A benchtop instrument of about 5 kg has a welded sheet-metal case; this is one of its two side walls. Measure back from the front face, up from the case's underside, and inward from the wall's outer face.

- It closes the end of a bent 1.5 mm stainless sheet that forms front, panel, roof and rear. Outside corners, before rounding to 8 mm: front 114 high; ridge 174.5 high at 90 back; rear 136.5 high at 250 back.
- Front and rear walls have 20 mm flanges turned in at the bottom, which this part must meet without overlap.
- A loose floor plate is screwed on from below with M4 at 28.5, 73, 184.5 and 221.5 back, 14 inward. The outer two screws also hold feet.
- A circuit board hangs on the inside; no fastening may show outside.
- Wiped with 70% ethanol.
- 2,000 a year.

The wall has to close the case, carry the floor and look clean, so I make it one piece of 1.5 mm stainless 304, the same sheet as its neighbour, which suits the weld. It is cut by laser and bent once.

The outline follows the given corners with their 8 mm rounding and covers the neighbour's edge, so the seam runs round the outside, where it can be welded and dressed.

The bottom turns in as a 20 mm flange with an inside radius of 1.5 mm. Its ends are mitred at 45 degrees to meet the other flanges, and it starts 3 mm in from each end to stay clear of their bends.

An M4 thread cut in 1.5 mm sheet would have two turns. The four holes are therefore 5.4 mm, for pressed-in nuts. At 14 mm inward their edges are 8 mm clear of the bend. Their centres, though, are only 6 mm from the flange's free edge, 0.9 mm less than the 6.9 mm usual for an M4 press nut, so a bare edge could bulge and the nut lose grip. I therefore have the nuts pressed in with the flange in a fixture: a steel stop, flush with the sheet, bears against the free edge beside each nut and keeps it from bulging. The wall itself has no holes: the board's studs are welded to its inner face.

The model, in build123d:

```python
"""Far side, built as the near side and mirrored.

x runs back from the front face, y from the case's middle (this wall's outer face is at y = 80),
z up from the bench, 9.5 below the case's underside.
"""

from math import radians, tan
from build123d import *

SHEET, BEND_R, ROUND_R, FLANGE = 1.5, 1.5, 6.5, 20
LENGTH, WIDTH, UNDER = 250, 160, 9.5
EAVE, RIDGE, TAIL = (0, 123.5), (90, 184), (LENGTH, 146)
INSIDE = WIDTH / 2 - SHEET
SCREW_Y, FOOT_X, CHASSIS_X = 66, (28.5, 221.5), (73, 184.5)
FEET = [(x, s * SCREW_Y) for x in FOOT_X for s in (-1, 1)]
CHASSIS_SCREWS = [(x, s * SCREW_Y) for x in CHASSIS_X for s in (-1, 1)]
DRAFT = 0.5
UP = (Align.CENTER, Align.CENTER, Align.MIN)
CUT = Mode.SUBTRACT


def pins(spots, d, root, tip, mode=Mode.ADD, draft=DRAFT):
    """Round bosses or holes along z, d across at the root and narrower by the draft toward the tip."""
    high = abs(tip - root)
    with Locations(*[Location((x, y, root), (0 if tip > root else 180, 0, 0)) for x, y in spots]):
        if draft:
            Cone(d / 2, d / 2 - high * tan(radians(draft)), high, align=UP, mode=mode)
        else:
            Cylinder(d / 2, high, align=UP, mode=mode)


def holes(spots, d, start, end):
    pins(spots, d, start, end, CUT, 0)


def case_profile(inset=0):
    with BuildSketch() as profile:
        Polygon((0, UNDER), (LENGTH, UNDER), TAIL, RIDGE, EAVE, align=None)
        fillet(profile.vertices().sort_by(Axis.Y)[2:], ROUND_R + SHEET)
        fillet(profile.vertices().group_by(Axis.Y)[0], BEND_R + SHEET)
        if inset:
            offset(amount=-inset)
    return profile.sketch


def mitred(gap):
    """What the bottom flange of a side wall covers, widened by the gap at its mitres."""
    bend = BEND_R + SHEET
    with BuildSketch() as flange:
        Polygon((bend - gap, -WIDTH / 2), (bend - gap, bend - WIDTH / 2), (FLANGE - gap, FLANGE - WIDTH / 2), (LENGTH - FLANGE + gap, FLANGE - WIDTH / 2),
                (LENGTH - bend + gap, bend - WIDTH / 2), (LENGTH - bend + gap, -WIDTH / 2), align=None)
    return flange.sketch


def make_near_side():
    # welded onto the shell's edge; the seam is drawn square and not dressed round
    bend = BEND_R + SHEET
    with BuildPart() as side:
        with BuildSketch(Plane.YZ):
            with Locations((-WIDTH / 2, UNDER)):
                RectangleRounded(WIDTH, 2 * RIDGE[1], bend, align=(Align.MIN, Align.MIN))
            offset(amount=-SHEET, mode=CUT)
        extrude(amount=LENGTH)
        with BuildSketch(Plane.XZ.offset(INSIDE)):
            add(case_profile())
            with Locations((0, UNDER)):
                Rectangle(2 * LENGTH, 2 * bend, mode=CUT)
        wall = extrude(amount=SHEET, mode=Mode.PRIVATE)
        extrude(Pos(0, 0, UNDER) * mitred(0), bend, mode=Mode.INTERSECT)
        add(wall)
        holes(FEET + CHASSIS_SCREWS, 5.4, UNDER, UNDER + SHEET)  # for M4 press nuts; a stop backs the flange's free edge as they go in
    return side.part


result = make_near_side().mirror(Plane.XZ)
```
